Each track roller turns on a fixed axle, held between two 5 mm side plates whose inner faces are 140 mm apart. The plates have 13.5 mm holes for an M12 x 25 bolt at each end.

From each plate inward, these sit on the axle: a seal collar with a 5 mm floor, pressed on; a 14 mm spacer; and the inner ring of a 25 x 52 x 15 ball bearing. The bolts must clamp all three firmly. An O-ring in the collar seals against the axle.

If the robot stands on a stone, one roller carries 2.7 kN, shared by its two bearings. The middle runs in gear oil, and the ends face muddy water. We use 320 a year.

Collar, spacer and ring add up to 34 mm at each end, which leaves a middle of 72 mm. I make that 30 mm across, so its shoulders stop the bearings, and turn the ends down for rings and collars, to measure 24.99 once plated.

The axle is 139.6 long, 0.2 short of the plate at each end. The bolt therefore pulls the plate onto the collar and clamps the stack, not the axle's end. M12 threads 25 deep take the 20 mm of bolt that passes the plate.

Under 2.7 kN each bearing puts 1,350 N at 26.5 mm from the plate, or 36 N m. On a 25 mm end with the threaded hole through it that is 25 MPa, so plain C45 is ample. It is turned from bright bar, each end in its own chucking, and zinc-plated against the wet at the ends. Zinc 8 µm thick adds 0.016 to the diameter, so the ends leave the lathe at 24.974.

The model, in build123d:

```python
"""Roller axle."""

import math
from build123d import *

ROLLER_L = 128
WHEEL_BEARING = (25, 52, 15)  # 6205
WHEEL_SEAL = (34, 52, 14)  # metal face seal for plain bores, both halves; each hub is filled with gear oil for life
SEAL_COLLAR = (60, 5)
AXLE_NIP = 0.2  # each end is this much short, so that the bolt clamps collar, sleeve and inner ring
AXLE_D = 30
AXLE_TAP = 25
WHEEL_GAP = 6  # between a wheel and its side plates
BEAM_IN = ROLLER_L / 2 + WHEEL_GAP
WHEEL_SEAL_AT = SEAL_COLLAR[1] + WHEEL_SEAL[2]  # the bearing's outer face, from the side plate
SEAT_DEPTH = WHEEL_SEAL_AT + WHEEL_BEARING[2] - WHEEL_GAP
PITCH = {3: 0.5, 4: 0.7, 5: 0.8, 6: 1, 8: 1.25, 10: 1.5, 12: 1.75, 16: 2, 20: 2.5}  # ISO 261
DOWN = (Align.CENTER, Align.CENTER, Align.MAX)
CUT = Mode.SUBTRACT


def sin(angle):
    return math.sin(math.radians(angle))


def tan(angle):
    return math.tan(math.radians(angle))


def both_ends(half):
    """Corners of a turned section from those of its +z half."""
    return [*half, *[(c[0], -c[1], *c[2:]) for c in reversed(half)]]


def outline(corners, plane=Plane.XY):
    """A closed sketch through corners (x, y) or (x, y, radius)."""
    points, stretches = [Vector(*c[:2]) for c in corners], []
    for k, corner in enumerate(corners):
        here = points[k]
        if len(corner) < 3 or not corner[2]:
            stretches.append([here])
            continue
        back, on = (points[k - 1] - here).normalized(), (points[(k + 1) % len(points)] - here).normalized()
        half_angle, radius = back.get_angle(on) / 2, corner[2]
        reach = radius / tan(half_angle)
        stretches.append([here + back * reach, here + (back + on).normalized() * (radius / sin(half_angle) - radius), here + on * reach])
    with BuildSketch(plane) as sketch:
        with BuildLine():
            for stretch, following in zip(stretches, stretches[1:] + stretches[:1]):
                if len(stretch) == 3:
                    ThreePointArc(*stretch)
                if (following[0] - stretch[-1]).length > 1e-6:
                    Line(stretch[-1], following[0])
        make_face()
    return sketch.sketch


def section(corners):
    """Half of a turned piece, corners (radius, z), to be revolved about z."""
    return outline(corners, Plane.XZ)


def drill(diameter, depth):
    """Cuts a drilled hole with its point, down from each current place."""
    with BuildPart() as hole:
        revolve(section([(0, 0), (diameter / 2, 0), (diameter / 2, -depth), (0, -depth - diameter / 2 / tan(59))]), Axis.Z)
    add(hole.part, mode=CUT)


def tap(size, depth, pitch=None):
    """Cuts a blind tapped hole, drilled two pitches deeper than its thread."""
    pitch = pitch or PITCH[size]
    Cylinder(size / 2, depth, align=DOWN, mode=CUT)
    drill(round(size - pitch, 1), depth + 2 * pitch)


def under(points, z=0):
    """Places on a face that looks down."""
    return [Pos(x, y, z) * Rot(180, 0, 0) for x, y in points]


length = 2 * BEAM_IN

seat, shoulder, end = WHEEL_BEARING[0] / 2 - 0.005, length / 2 - WHEEL_GAP - SEAT_DEPTH, length / 2 - AXLE_NIP  # h6
with BuildPart() as shaft:
    revolve(section(both_ends([(0, end), (seat - 0.6, end), (seat, end - 0.6), (seat, shoulder), (AXLE_D / 2, shoulder)])), Axis.Z)
    with Locations(Pos(0, 0, end), *under([(0, 0)], -end)):
        tap(12, AXLE_TAP)

result = shaft.part
```
